Each jaw of a toy crane's claw ends in a gripping pad made of two identical plates, face to face. Design that plate. The datum is the pad's centre; x runs along the jaw toward its tip.

- The jaw is 3 mm thick and has three hooks. Their heads are 5.5, 9 and 5.5 mm long, centred at x = -9.3, 1 and 11.3 mm.
- Each head overhangs its neck by 2 mm toward the tip. The necks are 2.15 mm high, and the heads end 4 mm from the jaw.
- The pad must grip light things up to 30 mm across, with up to 6 N on it.
- At its lowest the jaw slopes 28° tip down, with the pad's centre 26.4 mm above the table. The pad mustn't touch. That height is without sag: the jaw turns 71.5 mm behind the pad's centre, on a pin with 0.6 mm of end play and a washer 11 mm across.
- Children fit it without glue or tools, and it mustn't work loose.
- 40,000 plates a year.

Two plates share the hooks' 4 mm, so each is 2 mm MDF, laser-cut. One shape does both jobs. Three slots match the hook heads with 0.15 mm of play. The first plate goes on turned end for end, drops over the heads and slides 2 mm until they overlap it. The second, the other way round, fits round the heads; banded to the first, it stops that one from sliding back. The heads end flush with its face.

The plate is 40 x 28 mm, longer than the biggest thing gripped and nearly as high. Its lower front corner comes nearest the table. The play at the jaw's pivot lets this corner, 91.5 mm ahead of it, sag by about 0.6 / 11 x 91.5 = 5 mm, or 4.4 mm in height at 28°. A plate 38 mm high would clear by only 1.7 mm without sag, so it could touch. At 28 mm the corner is 5 x cos 28° = 4.4 mm higher: it clears by about 6.1 mm without sag, and by 1.7 mm with it. That takes its 4 mm radius; square, the sagging corner would clear by only 0.3 mm.

Notches 0.8 mm deep in the two end edges, 8 mm above and below the centre, seat two rubber bands. They tie the plates together and run across the gripping face, where a 30 mm block touches both and gets rubber instead of bare board.

The part in build123d (millimetres):

```python
"""Pad plate."""

from build123d import *

SHEET, PAD_SHEET = 3, 2  # each batch of board is gauged, and these are set to it; within a batch it keeps to 0.1
FIT = 0.15  # play of a tab in its slot; a stack of boards gets it once for each
SLOT = SHEET + FIT
NOTCH_W = 2.2
NOTCH_DEEP = 0.8
PAD_L = 40
PAD_H = 28  # keeps the front corner off the table when the jaw sags
PAD_R = 4
PAD_BAND_Z = 8
HOOKS = [(-10.3, 5.5), (0, 9), (10.3, 5.5)]  # middle of each neck, and length of its head
HOOK_REACH = 2


def slot(length, angle=0):
    """The opening for a tab of that width."""
    Rectangle(length + FIT, SLOT, rotation=angle, mode=Mode.SUBTRACT)


def band_notches(places, across=False):
    """Seats for a band, centred on the plate's edge."""
    with Locations(*places):
        Rectangle(NOTCH_W, 2 * NOTCH_DEEP, rotation=0 if across else 90, mode=Mode.SUBTRACT)


def four(x, y):
    return [(i * x, j * y) for i in (-1, 1) for j in (-1, 1)]


def board(thickness=SHEET):
    """Gives the sketch the board's thickness, half to each side."""
    extrude(amount=thickness / 2, both=True)


with BuildPart() as plate:
    with BuildSketch():
        RectangleRounded(PAD_L, PAD_H, PAD_R)
        band_notches(four(PAD_L / 2, PAD_BAND_Z))
        for x, length in HOOKS:
            with Locations((x + HOOK_REACH / 2, 0)):
                slot(length)
    board(PAD_SHEET)

result = plate.part
```
